To roll a 60 kg chiller across a workshop, one person needs hand-holds in its side panels, four per unit and so 12,000 a year. Each goes by hand from outside into an opening 103 mm wide and 20 mm high with 1 mm corner radii, in 1 mm steel sheet that powder coating brings to about 1.12 mm; at least 22 mm is free behind the sheet's outer face. Take 60 kg × 9.81 × 0.1 = 59 N, rounded up to 60 N, on a single hand-hold, in the worst case straight outward, at room temperatures up to 40 °C.

At 12,000 a year a mould pays, and ABS is tough enough to snap in. The grip is a closed pocket, so the panel's opening stays shut against dust and fingers.

The pocket is about 98 × 15 mm inside, room for four fingers, and reaches 16 mm behind the panel's face with a 2 mm floor. The upper bar stands out 6 mm and the lower rim only 3.5 mm, so the fingers find more to hold at the top.

A rim of 108 × 24 mm covers the edge of the opening. A groove behind it thins the plastic there and lets the rim seat flat on the sheet.

Two barbs, each 30 mm long, catch behind the panel. They start 1.4 mm behind the rim, which clears the coated 1.12 mm sheet. Each overlaps the opening's edge by 0.45 mm. If the upper one takes all 60 N, it bears 60 / (30 × 0.45) = 4.4 MPa. The body has 1° of draft.

The model, in CadQuery:

```python
"""Grip. A snap-in flush pull. Its upper bar stands out further, for the fingers; y is up."""

from math import radians, tan
import cadquery as cq

BOTH = (1, -1)
SKIN = 1
COAT_ROOM = 0.3  # for the powder on two faces of a fit
GRIP_L = 108
GRIP_H = 24
GRIP_HOLE = (103, 20)
GRIP_DEPTH = 18
GRIP_BARB = 30
GRIP_RIM, GRIP_BAR, GRIP_WALL, GRIP_RELIEF, GRIP_PLAY = 3.5, 6, 2, 1.2, 0.3
GRIP_CATCH = SKIN + COAT_ROOM + 0.1  # from the rim to the barbs
DRAFT = 1
ROOT_R = 0.8


def rounded(w, h, r=0):
    sketch = cq.Sketch().rect(w, h)
    return sketch.vertices().fillet(r).reset() if r else sketch


def drafted(w, h, r, length, draft, z=0):
    """A rounded pad or pocket that narrows upwards from z."""
    less = length * tan(radians(draft))
    end = rounded(w - 2 * less, h - 2 * less, r and r - less)
    return (
        cq.Workplane("XY", origin=(0, 0, z))
        .placeSketch(rounded(w, h, r), end.moved(cq.Location((0, 0, length))))
        .loft(ruled=True)
    )


def on_rim(edge):
    """True for the outer edges of the front, not for those that cross it."""
    c = edge.Center()
    return c.z > GRIP_RIM - 0.1 and (abs(c.x) > 1 or abs(c.y) > GRIP_H / 2 - 2)


w, h = (v - GRIP_PLAY for v in GRIP_HOLE)

front = (
    cq.Workplane("YZ")
    .polyline([(-GRIP_H, GRIP_RIM), (0, GRIP_RIM), (4.5, GRIP_BAR), (GRIP_H, GRIP_BAR), (GRIP_H, GRIP_DEPTH), (-GRIP_H, GRIP_DEPTH)])
    .close()
    .extrude(GRIP_L, both=True)
    .edges(cq.selectors.NearestToPointSelector((0, 0, GRIP_RIM)))
    .fillet(6)
    .edges(cq.selectors.NearestToPointSelector((0, 4.5, GRIP_BAR)))
    .fillet(4)
)
part = drafted(GRIP_L, GRIP_H, 4.5, GRIP_BAR, 2).cut(front)
part = part.edges().filter(on_rim).fillet(1.8)
part = part.union(drafted(w, h, 3, GRIP_DEPTH, DRAFT).rotate((0, 0, 0), (1, 0, 0), 180))

# it cores out the rim, and lets it seat on the sheet
relief = (
    drafted(w + 2 * GRIP_RELIEF, h + 2 * GRIP_RELIEF, 3 + GRIP_RELIEF, GRIP_RIM / 2, DRAFT)
    .cut(drafted(w, h, 3, GRIP_RIM / 2, -DRAFT))
    .edges(">Z")
    .fillet(0.5)
    .cut(drafted(GRIP_BARB + 2, 2 * h, 0, GRIP_RIM / 2, -60))
)
part = part.cut(relief).edges("<Z").fillet(2.5)

pocket = (
    drafted(w - 2 * GRIP_WALL - 0.5, h - 2 * GRIP_WALL - 0.5, 1, GRIP_DEPTH + GRIP_BAR, -DRAFT, GRIP_WALL - GRIP_DEPTH)
    .edges("<Z")
    .fillet(ROOT_R)
)
part = part.cut(pocket)

for s in BOTH:  # barbs behind the sheet
    barb = (
        cq.Workplane("YZ")
        .polyline([(s * (h / 2 - 0.5), -GRIP_CATCH), (s * (h / 2 + 0.6), -GRIP_CATCH), (s * (h / 2 - 0.5), -7)])
        .close()
        .extrude(GRIP_BARB / 2, both=True)
    )
    part = part.union(barb)

result = part
```
